The lid of a small pressure chamber must snap shut when pushed down and open when its knob is rocked back 14°. The rocking latch between knob and catch is wanted. Datum: its pivot, a 5 mm cross pin.

- Catch on the rim: an arch with an opening 10 mm wide, underside 17.5 mm and top 12.5 mm below the pivot, from 2 mm ahead to 6 mm behind it.
- Pull: 680 N; pressure must not open the latch.
- Slot in the lid, 4 to 19 mm below the pivot: 11 mm wide, from 14.5 mm ahead to 5 mm behind; its ends limit the rocking.
- Pivot block on the lid, up to 4 mm above the pivot: slot 8.6 mm wide, from 10 mm ahead to 6.5 mm behind.
- Knob: underside 8 mm above the pivot, bore 9.5 x 11 mm deep, 3 mm pin from front to rear 15 mm above the pivot. A spring on the lid, 10.5 mm behind the pivot, pushes the knob's rear edge up and so swings the latch in under the arch.
- Inductive sensor, range 3 mm: face 24.5 mm below and 5.5 mm ahead.
- Solvent vapour; 400 a year.

All the working faces lie in one profile, so the hook is laser cut from 8 mm stainless steel 304 plate, drilled, tumbled and passivated.

The barb bears on the arch over 3.5 mm, centred 0.25 mm ahead of the pivot. The pull therefore turns the hook further in. The leg passes in front of the arch and is 7 mm deep: 680/(7 x 8) = 12 MPa in tension, plus 680 x 5.75/(8 x 7²/6) = 60 MPa in bending, 72 MPa in all.

A ramp under the barb pushes the hook forward over the arch as the lid comes down. Rocked 14°, the barb's tip clears the arch by 0.8 mm. The flat toe ends 1.5 mm above the sensor, well within its range.

The front is cut back above the leg, since a full-depth corner would strike the pivot block when rocked. The 8 x 5 mm stem measures 9.4 mm across its corners and fits the knob's 9.5 mm bore; the knob's pin is pressed through it. The pivot hole is 5.1 mm, free on its pin.

The part in FreeCAD (millimetres):

```python
"""Hook. Rocks with the knob: its slope rides over the keeper and it snaps in; the knob is pushed back to free it."""

import FreeCAD as App
import Part
from FreeCAD import Vector

RIGHT = Vector(1, 0, 0)
AFT = Vector(0, 1, 0)

TIGHT = 0.03                                    # dowel pins are pressed into holes so much smaller
LID_Z = 5.5
LID_T = 15
LID_TOP = LID_Z + LID_T
KNOB_PIN_Z = 7
ROCKER_Z, KNOB_Z, HOOK_T, HOOK_FRONT, HOOK_REAR = LID_TOP + 4, LID_TOP + 12, 8, -9.5, 5
KEEPER = (34, 8, 12)
KEEPER_ARCH = (10, 7)


def slab(points, x0, x1):
    """A polygon of (y, z) points, raised from x0 to x1; a third number rounds that corner."""
    corners = [Vector(x0, p[0], p[1]) for p in points]
    solid = Part.Face(Part.makePolygon(corners + corners[:1])).extrude(Vector(x1 - x0, 0, 0))
    for y, z, radius in [p for p in points if len(p) == 3]:
        middle = Vector((x0 + x1) / 2, y, z)
        solid = solid.makeFillet(radius, [e for e in solid.Edges if e.CenterOfMass.distanceToPoint(middle) < 0.001])
    return solid


def hook_outline():
    """From the pivot; the barb bears just ahead of it, so that pressure under the lid pulls the hook in."""
    barb, throat, toe, seat = KEEPER_ARCH[1] - 0.15, KEEPER[2] + 2, 1.5, KNOB_Z
    points = [(HOOK_FRONT, toe, 1.5), (-3, toe), (1.5, barb - 0.6), (1.5, barb), (-2.5, barb, 0.5), (-2.5, throat, 1.5), (HOOK_REAR, throat), (HOOK_REAR, seat),
              (2.5, seat), (2.5, seat + 10), (-2.5, seat + 10), (-2.5, seat), (-5.5, seat), (-5.5, LID_TOP + 0.5), (HOOK_FRONT, LID_TOP - 3.5)]
    return [(y, z - ROCKER_Z, *r) for y, z, *r in points]


part = slab(hook_outline(), -HOOK_T / 2, HOOK_T / 2)
part = part.cut(Part.makeCylinder(5.1 / 2, 2 * HOOK_T, Vector(-HOOK_T, 0, 0), RIGHT))
part = part.cut(Part.makeCylinder((3 - TIGHT) / 2, 6, Vector(0, -3, KNOB_Z + KNOB_PIN_Z - ROCKER_Z), AFT))

result = part
Part.show(result)
```
